The link is the strut in the toggle of a locking pipe clamp and carries up to 6 kN. Datum: the centre of its rear foot, clamp locked; x forward, y up.

- The foot rocks against a screw's flat tip at x = -5.5, under a steel back at y = 6. The link leaves through a slot 6 mm wide. A bought 3 × 10 mm spring pin across the foot keeps it above the slot.
- The front end turns on a 6 mm rivet at (75, -20.1), between the moving handle's cheeks, 5.4 mm apart.
- Locked, the link must rest on the nose of a release lever at (31, -23.1). That lever pivots at (15, -33.5) and lifts the link to free it; its leverage should be best at the start.
- Opening must end after 55°, against the moving handle's floor, 12.3 mm below the front rivet, with 2.6 mm radii in its corners.

It works outdoors. Quantity: 10,000 a year.

Everything this link does lies in one plane, so a flat blank does it all. It is C45, 5 mm thick, hardened and tempered, then zinc plated against the weather, with 0.2 mm a side between the cheeks. At the front eye 6 kN bears on 6 × 5 mm, or 200 MPa. As a strut 77.6 mm long and at least 11 mm deep it would buckle sideways only near 22 kN, by Johnson's formula with a yield point of 490 MPa; Euler's 39 kN lies beyond yield.

The foot is a round of 5.5 mm radius, so it touches the screw's tip at the same distance at every angle and clears the back by 0.5 mm. A drilled 3 mm hole takes the spring pin.

A spur on the underside reaches down to the lever's nose. Its face is crowned to a 70 mm radius: contact starts at the rear, close to the lever's pivot, where the leverage is best, and rolls forward as the lever rises.

Ahead of the eye a toe reaches about 13 mm from the rivet. It swings down until its edges meet the floor's rounded corners, which ends the opening.

The model, in FreeCAD:

```python
"""Toggle link. The origin lies 20 mm behind the brief's datum, the foot's centre; x forward, y up."""

import FreeCAD as App
import Part
from FreeCAD import Vector
from math import acos, atan2, cos, degrees, dist, radians, sin, tan

link_pivot = (95, -20.1)
foot = (20, 0)  # puts the link's rivet 0.9 past dead centre
pivot_d = 6
rivet_play = 0.2
link_t, foot_r = 5, 5.5
foot_pin_d = 3
link_spur = [(49, -15.6, 7), (48, -23.5, 2), (55, -22.5, 70), (66, -20.2, 6)]
link_toe = [(95, -28.1, 8), (111.5, -20, 2.5), (97, -13.8, 8)]  # meets the moving handle's floor when wide open
pivot_eye = pivot_d + rivet_play


def step(point, length, angle):
    return (point[0] + length * cos(radians(angle)), point[1] + length * sin(radians(angle)))


def bearing(a, b):
    return degrees(atan2(b[1] - a[1], b[0] - a[0]))


def rounded(before, corner, after):
    """Start, middle and end of the arc that rounds a corner (x, y, radius)."""
    point, radius = corner[:2], corner[2]
    back, ahead = bearing(point, before), bearing(point, after)
    half = ((ahead - back + 180) % 360 - 180) / 2
    angle = radians(abs(half))
    setback = radius / tan(angle)
    return (
        step(point, setback, back),
        step(point, radius / sin(angle) - radius, back + half),
        step(point, setback, ahead),
    )


def on_underside(point):
    return Vector(point[0], point[1], -link_t / 2)


def link_side():
    """The link's outline. Its spur is crowned: the release lever starts at the rear of it, with most leverage, and rolls forward."""
    flanks = [
        step(foot, foot_r, bearing(foot, corner) + side * degrees(acos(foot_r / dist(foot, corner[:2]))))
        for corner, side in ((link_toe[-1], 1), (link_spur[0], -1))
    ]
    first, last = [on_underside(p) for p in flanks]
    heel = on_underside((foot[0] - foot_r, foot[1]))
    edges = [Part.Arc(first, heel, last).toShape()]
    corners = [flanks[1], *link_spur, *link_toe, flanks[0]]
    for before, corner, after in zip(corners, corners[1:], corners[2:]):
        start, middle, end = [on_underside(p) for p in rounded(before, corner, after)]
        edges.append(Part.LineSegment(last, start).toShape())
        edges.append(Part.Arc(start, middle, end).toShape())
        last = end
    edges.append(Part.LineSegment(last, first).toShape())
    return Part.Wire(edges)


link = Part.Face(link_side()).extrude(Vector(0, 0, link_t))
link = link.cut(Part.makeCylinder(foot_pin_d / 2, link_t, on_underside(foot)))
link = link.cut(Part.makeCylinder(pivot_eye / 2, link_t, on_underside(link_pivot)))

result = link
Part.show(result)
```
